- Outer cover on the left flank of a floor robot, above the drive wheel's hub; it closes the side between hood and tank.
- Datum: floor under the axle's middle; y to the rear, z up, x outward, in mm.
- It lies on a steel hoop whose outer face is at x 410, from y -44 to 34 and from z 285 up. The hoop has M5 threads at y -8, z 318 and 536.
- Above: another cover begins at z 694.
- Behind: the rotomoulded plastic tank, from z 308 up. Its front is at y 48, its flank at x 411, and the corner between them is rounded by 10; a lower skirt begins at y 57, from z 198 to 306.
- In front: the hood's edge at y -53. In a bump it slides back outside this cover, so stay within x 415, screws included.
- Loads: knocks and hands. Comes off for wheel service. 150 a year.

Two screws and a flat seat are given, so the cover stays a flat sheet: DC01 steel, 2 mm, laser-cut and powder coated. No bends means no tool and no setting. Its outer face lies at x 412, and with low button heads it keeps inside the 415 that the sliding hood allows.

It runs from z 198, level with the skirt's lower edge, to z 693, which leaves a 1 mm joint under the upper cover. The front edge at y -48 hides the hoop's edge and stands 5 mm behind the hood.

The rear edge has a step. Up to z 306, level with the skirt's top and 2 mm below the tank, it reaches y 53, where it leaves a 4 mm gap to the skirt. Above that it ends at y 44, 4 mm ahead of the tank. A higher step would lap the tank's rounded corner too tightly: at y 53 that corner stands at x 409.7, only 0.3 mm inside the sheet, and 20 K of warmth alone widens the plastic tank by about 1 mm a side. The two 5.5 mm holes let the sheet shift a little to even out the gaps.

CAD program (CadQuery, mm):

```python
"""Arch side left, drawn flat: its x is the robot's y, its y is the robot's z, and z = 0 is the inner face, at the robot's x 410."""

import cadquery as cq

CLEAR = {3: 3.4, 4: 4.5, 5: 5.5, 6: 6.6, 8: 9}  # clearance holes, ISO 273 medium
SEAM = 693
ARCH_FRONT = -48
ARCH_BACK = 44
ARCH_LOW = 198
SKIN_T = 2
SKIRT_TOP = 306
ARCH_STEP_BACK = 53
ARCH_SIDE_SCREWS = ((-8, 318), (-8, 536))

step_z = SKIRT_TOP  # on the left the step stays below the tank, whose corner would touch the sheet

panel = (
    cq.Workplane("XY")
    .polyline([
        (ARCH_FRONT, ARCH_LOW),
        (ARCH_STEP_BACK, ARCH_LOW),
        (ARCH_STEP_BACK, step_z),
        (ARCH_BACK, step_z),
        (ARCH_BACK, SEAM),
        (ARCH_FRONT, SEAM),
    ])
    .close()
    .extrude(SKIN_T)
    .edges("|Z").edges(">X").fillet(3)
    .faces(">Z").workplane(origin=(0, 0, 0))
    .pushPoints(ARCH_SIDE_SCREWS)
    .hole(CLEAR[5])
)

result = panel
```
